- Job: line the rear bearing's seat in an aluminium bracket, so that the outer ring can slide as the shaft grows with heat, without hammering the seat loose.
- Datum: the floor of the bracket's bore, distances toward the bearing.
- Bracket: bore 51 mm, open end at 17.2 mm. Near the floor the bore is backed by the bracket's web and hardly gives; further out it is a free tube.
- Wave washer, 46.6 mm across, on the floor: 2.2 mm high, 90 N.
- Bearing: 47 mm outside, from 2.2 to 16.2 mm.
- Radial load 1,370 N at proof; the outer ring doesn't turn.
- From room temperature to about 100 °C.
- Yearly need: 20,000.

Bare aluminium would open by about 0.04 mm round the bearing over an 80 K rise, so I line the bore with steel, which grows with the ring. The liner must then stay tight itself. On 51 mm the bracket outgrows it by about 0.047 mm, so I make the outside 51.08 mm and keep some 0.03 mm of grip when hot.

Only the outer part is pressed. The first 6 mm from the floor are 50.97 mm, a slip fit, because the stiff web there would squeeze the liner onto the bearing. This end also guides the liner in straight.

The bore is 47.04 mm before fitting and closes to a sliding fit when pressed in. That leaves a wall of 2 mm. The piece is turned from S355 tube, and its bore and outside are ground. It is 17.2 mm long, flush with the bracket's hub.

The model, in CadQuery:

```python
"""Bearing liner."""

import cadquery as cq

Z_REAR_BEARING = -112  # front face
LEAD_IN = 0.5
SLIP = 0.03  # play of a spigot, off the male part
REAR_BEARING = (20, 47, 14)
LINER_D, LINER_PRESS, LINER_PLAY = 51, 0.08, 0.04  # the rear bearing slides in steel; pressed in, the liner closes to about G7
LINER_PILOT_L = 6  # its leading end is a slip fit, where the hub's root is stiff and would pinch the bearing
WAVE_HIGH = 2.2
Z_BRACKET_HUB = -111
Z_WAVE_SEAT = Z_REAR_BEARING - REAR_BEARING[2] - WAVE_HIGH

LINER_L = Z_BRACKET_HUB - Z_WAVE_SEAT
LINER_R, LINER_PILOT_R, LINER_BORE_R = (LINER_D + LINER_PRESS) / 2, (LINER_D - SLIP) / 2, (REAR_BEARING[1] + LINER_PLAY) / 2
LINER_PILOT = [(LINER_PILOT_R - LEAD_IN, 0), (LINER_PILOT_R, LEAD_IN), (LINER_PILOT_R, LINER_PILOT_L), (LINER_R, LINER_PILOT_L + LEAD_IN)]

liner = (
    cq.Workplane("XZ")
    .polyline([*LINER_PILOT, (LINER_R, LINER_L), (LINER_BORE_R + LEAD_IN, LINER_L), (LINER_BORE_R, LINER_L - LEAD_IN), (LINER_BORE_R, 0)])
    .close()
    .revolve(360, (0, 0), (0, 1))
)

result = liner
```
